A child's arm prosthesis has a nylon arch round the upper arm, lined with loop fabric that carries the strap's pull. This part ties the fabric to the arch.

- Datum: the arch's inner face, which is hollow, with a radius of 31.5 mm round the arm. The arch and its outer boss are 5.2 mm thick there, with a reamed 4.5 mm hole.
- The fabric lies on the inner face, 1 mm thick, with a 4.6 mm hole. It should be squeezed to 0.9 mm.
- An M3 × 6 button-head screw comes from outside and seats on the boss.
- Foam 3 mm thick is glued over the part afterwards, with the arm behind it. Nothing may be felt through the foam, and no tool reaches this side again.
- It must not turn when the screw is driven.
- Sweat and rain; 600 a year.

No tool reaches the inside once the foam is on, so the part has to hold itself against turning. I make it a flanged nut with a knurled shank of 4.55 mm, drawn into the 4.5 mm hole from outside.

The flange is 9 mm across, to spread the clamping over the fabric beyond its 4.6 mm hole, and only 0.6 mm thick so that the foam covers it. It is flat and the arch's face is hollow, so the fabric is squeezed to 0.9 mm only along the arm; at the flange's two sides the gap is 0.3 mm less, and the fabric is squeezed to about 0.6 mm. The length follows from the stack: 0.6 + 0.9 + 5.2 = 6.7 mm would bring the shank flush with the outer boss. That would leave no room under the screw's head: if the nylon came out only 0.1 mm thin, the head would land on the shank and the fabric would not be squeezed at all along the arm. So the shank ends 0.3 mm below the boss, which makes the nut 6.4 mm long, and the head seats on the boss and draws the flange up. The shank then doesn't stop the flange at 0.9 mm: the screw could draw it 0.3 mm further. So, before the foam goes on, the screw is tightened only until the flange's face stands 0.5 mm above the loose fabric beside it along the arm: 0.6 + 0.9 - 1. The M3 thread runs right through, and a 6 mm screw ends 0.7 mm short of the flange's face, so it can't reach the foam.

Stainless 303 stands sweat and turns and taps well from bar. The shank's wall is under 0.8 mm beside the thread, which asks for metal. A 0.4 mm chamfer leads it into the hole, and tumbling takes the sharp edge off the flange.

The model, in CadQuery:

```python
"""Pad nut. z runs outward from the flange's face by the foam; the arch's inner face lies at z = 1.5."""

import cadquery as cq

STUD_RISE = 1.2
ARCH_WALL = 4
PAD_NUT_D, PAD_NUT_FLANGE, PAD_NUT_T, PAD_SQUEEZED = 4.5, 9, 0.6, 0.9  # knurled, and drawn into the arch; its flange holds the fabric, under the foam
PAD_NUT_ROOM = 0.3  # from the shank's end to the screw's head, which seats on the boss and draws the flange up
PRESS = 0.05
LEAD_IN = 0.4
PAD_NUT = PAD_NUT_D + PRESS, PAD_NUT_FLANGE, PAD_NUT_T, PAD_NUT_T + PAD_SQUEEZED + ARCH_WALL + STUD_RISE - PAD_NUT_ROOM


def flanged_bush(inside, d, flange, lip, length):
    return (
        cq.Workplane("XY")
        .circle(flange / 2)
        .extrude(lip)
        .faces(">Z")
        .workplane()
        .circle(d / 2)
        .extrude(length - lip)
        .faces(">Z")
        .chamfer(LEAD_IN)
        .faces(">Z")
        .workplane()
        .hole(inside)
    )


result = flanged_bush(3, *PAD_NUT)
```
